The rear half of a capacitor contactor's shell clips onto a 35 mm rail with 1 mm lips, comes off with a screwdriver and carries the magnet, whose armature strikes at 0.4 m/s. Counted forward from the rail's face, the laminated core (20 +/- 0.5 mm thick, 56 mm long) stands at 4 mm on a 2 mm rubber pad of 19 x 26 mm; its cross pin floats in two rubber buffers, 6 x 10 mm, one each side, and the 44 x 39 mm bobbin rests at 12.5 mm. At 28 mm the front housing closes on it, 54 x 86 mm with flanges to 106 mm, screwed 48 mm above and below centre and located by two pegs, 3 mm thick and 2.5 mm long, 10 mm right of the upper screw and 10 mm left of the lower one; two 230 V coil terminals with M3 screws lie in that joint, 48 mm above centre, 13 mm left and 21 mm right; neighbours leave 56 mm along the rail; 4,000 a year.

The base has to let the core float, yet hold everything round it. I mould it in flame-retardant, glass-filled polyamide, so that nests, screw bosses and rail catch come in one piece with 2 mm walls.

Ribs reach in from the side walls and leave 20.8 mm between them, enough for the thickest stack. Four of them also enclose the buffers, and end at 12.5 mm to carry the bobbin. The blow thus reaches the shell through rubber.

Recesses 1.5 mm deep in the upper flange take the coil terminals flush, so the housing shuts them in. Pockets below leave room for their screws.

Two hooks reach 2 mm behind the rail's upper lip. The lower barb sits on a beam 1.2 mm thick with 19 mm free on each side. Bending 1.2 mm aside strains it by 3 x 1.2 x 1.2 / 19² = 1.2%. Its tongue ends 8 mm beyond the flange, where a screwdriver finds it.

The model, in build123d:

```python
"""Contactor base."""

import math
from build123d import *

RAIL_W = 35
FOOT_RECESS, FOOT_SLOT, FOOT_H, HOOK_REACH, CATCH_REACH = 35.3, 1.2, 4.5, 2, 1.2  # for an EN 60715 rail
HOOK_W, HOOK_X, CATCH_T, CATCH_SPAN, CATCH_W = 9, 19.7, 1.2, 46, 8
HOOK_T, HOOK_WALL, HOOK_TAPER, CATCH_POST, CATCH_SLIT = 2, 2.4, 10, (3, 6), 1.6
HOOK_MOUTH = FOOT_SLOT + HOOK_REACH * math.tan(math.radians(HOOK_TAPER))  # the hooks open toward their tips, so the foot swings off the lip
RELEASE_T, RELEASE_OUT, RELEASE_EYE = 2.4, 8, (4.5, 3)
K_W, K_L, K_EARS, K_WALL, K_CORNER = 54, 86, 106, 2, 1
K_SPLIT, K_FLANGE, K_SCREW_Y, K_RIB = 28, 3.5, 48, 1.5
FIT = 0.4
PILOT = 2.5
PILOT_DEEP = 8.5
BOSS = 6.4
TONGUE_WINDOW_Y, TONGUE_WINDOW_L = -31, 14
PEG_D = 3
PEG_PLAY = 0.2
PEG_X = 10
CORE_T = 20
CORE_L = 56
CORE_BACK = 8
CORE_ROOM = CORE_T + 0.8  # whatever goes round a stack: its 40 sheets stray by up to 0.5
CORE_FLOAT = 0.5
PAD_W, PAD_L, PAD_T = 19, 26, 2
BUFFER_T = 6
BUFFER_W = 10
CORE_Z = K_WALL + PAD_T
BOBBIN_Z = CORE_Z + CORE_BACK + CORE_FLOAT
COIL_STRIP_W, COIL_STRIP_TO, COIL_TAG_W, COIL_TAG_Y = 7, 52, 3, 35
COIL_STRIPS_X = (-13, 21)  # off centre, where a screwdriver reaches them past the contactor's wires in front
STRIP_T = 1.5
COIL_BOSS = 7.9
SMALL_POCKET = 4.9  # under the M3 terminals
DRAFT, ROOT_R = 0.6, 0.5
CUT = Mode.SUBTRACT
BOTH = (-1, 1)


def pads(z, wide, long, *centres, r=0):
    """Rectangles on the level z."""
    with BuildSketch(Plane.XY.offset(z)) as sketch:
        with Locations(*(centres or [(0, 0)])):
            RectangleRounded(wide, long, r) if r else Rectangle(wide, long)
    return sketch.sketch


def discs(z, d, *centres):
    """Circles on the level z."""
    with BuildSketch(Plane.XY.offset(z)) as sketch:
        with Locations(*(centres or [(0, 0)])):
            Circle(d / 2)
    return sketch.sketch


def outline(plane, *corners):
    """A polygon that faces the way of its plane."""
    area = sum(a[0] * b[1] - a[1] * b[0] for a, b in zip(corners, corners[1:] + corners[:1]))
    with BuildSketch(plane) as sketch:
        Polygon(*(corners if area > 0 else corners[::-1]), align=None)
    return sketch.sketch


def drafted(sketch, amount, taper=DRAFT, mode=Mode.ADD, plane=Plane.XY):
    """Extrudes a sketch in the part being built, narrowing by the mould's draft."""
    solids = [Solid.extrude_taper(face, (0, 0, abs(amount)), taper) for face in sketch.faces()]
    level = Plane.XY.offset(sketch.vertices()[0].Z)
    add([plane * (solid if amount > 0 else solid.mirror(level)) for solid in solids], mode=mode)


def round_inside_corners(builder, radius=ROOT_R):
    """Fillets every sharp hollow edge that the moulding has so far; seats and windows are cut afterwards."""
    sides = {}
    for face in builder.faces():
        for edge in face.edges():
            sides.setdefault(edge, []).append((face.normal_at(edge @ 0.5), edge % 0.5))
    fillet([edge for edge, ((first, along), *others) in sides.items() if any(first.cross(second).dot(along) < -0.5 for second, _ in others)], radius)


def grid(pitch, count=(2, 2)):
    return [((i - (count[0] - 1) / 2) * pitch[0], (j - (count[1] - 1) / 2) * pitch[1]) for j in range(count[1]) for i in range(count[0])]


def mirrored(*half):
    """Points on the right, led by their images on the left."""
    return [(-x, y) for x, y in half[::-1]] + list(half)


def release_gap(reach):
    """The section of the room between a device's floor and the tongue that frees its catch."""
    root = FOOT_RECESS / 2 + CATCH_T - 0.05
    flare, low = (reach - root) * math.tan(math.radians(DRAFT)), RELEASE_T - FOOT_H
    return outline(Plane.YZ, (-root, 0), (-reach, flare), (-reach, low - flare), (-root, low))


def add_rail_foot(floor, long, hook_x):
    """Two fixed hooks above; below, a barb on a beam, which bends aside as the foot swings onto the rail or a screwdriver pulls its tongue."""
    edge, wide, reach = FOOT_RECESS / 2, CATCH_SPAN + 2 * CATCH_POST[0], long / 2 + RELEASE_OUT
    drafted(pads(0, 2 * (hook_x + HOOK_T) + HOOK_W, HOOK_WALL, (0, edge + HOOK_WALL / 2)), -FOOT_H)
    tip, heel, under = RAIL_W / 2 - HOOK_REACH, RAIL_W / 2 + HOOK_REACH, -FOOT_SLOT - HOOK_T
    for side in BOTH:
        hook = outline(Plane.YZ.offset(side * hook_x), (tip, -HOOK_MOUTH), (RAIL_W / 2, -FOOT_SLOT), (heel, -FOOT_SLOT), (heel, under), (tip, under))
        extrude(hook, amount=HOOK_W / 2, both=True)
    drafted(pads(0, *CATCH_POST, *[(side * (CATCH_SPAN + CATCH_POST[0]) / 2, -edge - CATCH_POST[1] / 2) for side in BOTH]), -FOOT_H)
    drafted(pads(0, wide, CATCH_T, (0, -edge - CATCH_T / 2)), -FOOT_H)
    nose, root = CATCH_REACH - RAIL_W / 2, -edge - 0.2
    catch = outline(Plane.YZ, (root, -FOOT_SLOT), (nose, -FOOT_SLOT), (nose, -FOOT_SLOT - 0.6), (root, -FOOT_H), (-reach, -FOOT_H),
                    (-reach, RELEASE_T - FOOT_H), (root, RELEASE_T - FOOT_H))
    extrude(catch, amount=CATCH_W / 2, both=True)
    extrude(release_gap(reach), amount=CATCH_W / 2, both=True, mode=CUT)
    extrude(pads(0, *RELEASE_EYE, (0, RELEASE_OUT / 2 - reach), r=0.5), amount=-FOOT_H, mode=CUT)
    extrude(pads(-FOOT_SLOT, HOOK_W, 3, (-hook_x, edge - 1.4), (hook_x, edge - 1.4)), amount=floor + FOOT_SLOT, mode=CUT)  # windows over the hooks and the barb
    extrude(pads(-FOOT_SLOT, CATCH_W, CATCH_SLIT, (0, CATCH_SLIT / 2 - edge - 0.1)), amount=floor + FOOT_SLOT, mode=CUT)
    extrude(pads(0, CATCH_SPAN, CATCH_SLIT, (0, CATCH_SLIT / 2 - edge), (0, -edge - CATCH_T - CATCH_SLIT / 2)), amount=floor, mode=CUT)  # slits free the beam


CASE_SCREWS = [(0, K_SCREW_Y), (0, -K_SCREW_Y)]
COIL_SCREWS = [(x, K_SCREW_Y) for x in COIL_STRIPS_X]
WEB_CORING = (0, -K_L / 2 - 1)
HOUSING_PEGS = [(side * PEG_X, side * K_SCREW_Y) for side in BOTH]
BUFFER_X = (CORE_ROOM + BUFFER_T) / 2


def cross_ribs(z, start, thick, pitch):
    """Four ribs that reach in from the side walls."""
    end = (K_W - K_WALL) / 2
    return pads(z, end - start, thick, *grid((start + end, pitch)))


boss, nest = K_FLANGE - PILOT_DEEP - K_RIB, BOBBIN_Z - K_WALL
with BuildPart() as base:
    drafted(pads(K_SPLIT, K_W, K_L), -K_SPLIT)
    drafted(pads(K_SPLIT, K_W, K_EARS), -K_FLANGE)
    drafted(pads(K_SPLIT, K_W - 2 * K_WALL, K_L - 2 * K_WALL, r=K_CORNER), K_WALL - K_SPLIT, mode=CUT)
    for pitch in (BUFFER_W + K_RIB, CORE_L - 2 * K_RIB):  # ribs nest the buffers and the core, and carry the bobbin
        drafted(cross_ribs(K_WALL, CORE_ROOM / 2, K_RIB, pitch), nest)
    drafted(pads(K_WALL, K_RIB, BUFFER_W + K_RIB, *grid((2 * (BUFFER_X + FIT) + BUFFER_T + K_RIB, 0), (2, 1))), nest)
    extrude(pads(K_WALL, PAD_W / 2, K_RIB, *grid((0, PAD_L + K_RIB + 2 * FIT), (1, 2))), amount=PAD_T / 2)
    drafted(discs(K_SPLIT - K_FLANGE, BOSS, CASE_SCREWS[0]), boss)
    drafted(discs(K_SPLIT - K_FLANGE, COIL_BOSS, *COIL_SCREWS), boss)
    round_inside_corners(base)
    drafted(discs(K_SPLIT - K_FLANGE, BOSS, CASE_SCREWS[1]), boss)
    web = outline(Plane.XY.offset(K_SPLIT - K_FLANGE), *mirrored((BOSS / 2 + FIT, 1 - K_L / 2), (BOSS / 2, -K_SCREW_Y)))  # ties the boss over the tongue to the wall
    drafted(web, boss)
    drafted(discs(K_SPLIT, PILOT, WEB_CORING), 1 - PILOT_DEEP, mode=CUT)
    drafted(discs(K_SPLIT, PILOT, *CASE_SCREWS), -PILOT_DEEP, mode=CUT)
    drafted(discs(K_SPLIT, SMALL_POCKET, *COIL_SCREWS), -PILOT_DEEP, mode=CUT)
    drafted(discs(K_SPLIT, PEG_D + PEG_PLAY, *HOUSING_PEGS), -K_FLANGE, mode=CUT)
    for wide, start in ((COIL_STRIP_W, K_L / 2), (COIL_TAG_W, COIL_TAG_Y)):
        extrude(pads(K_SPLIT, wide + 0.2, COIL_STRIP_TO - start + 0.2, *[(x, (start + COIL_STRIP_TO) / 2) for x, _ in COIL_SCREWS]), amount=-STRIP_T, mode=CUT)
    add_rail_foot(K_WALL, K_EARS, HOOK_X)
    extrude(pads(0, CATCH_W, TONGUE_WINDOW_L, (0, TONGUE_WINDOW_Y), r=K_CORNER), amount=K_WALL, mode=CUT)  # steel reaches through it to steady the mould's blade

result = base.part
```
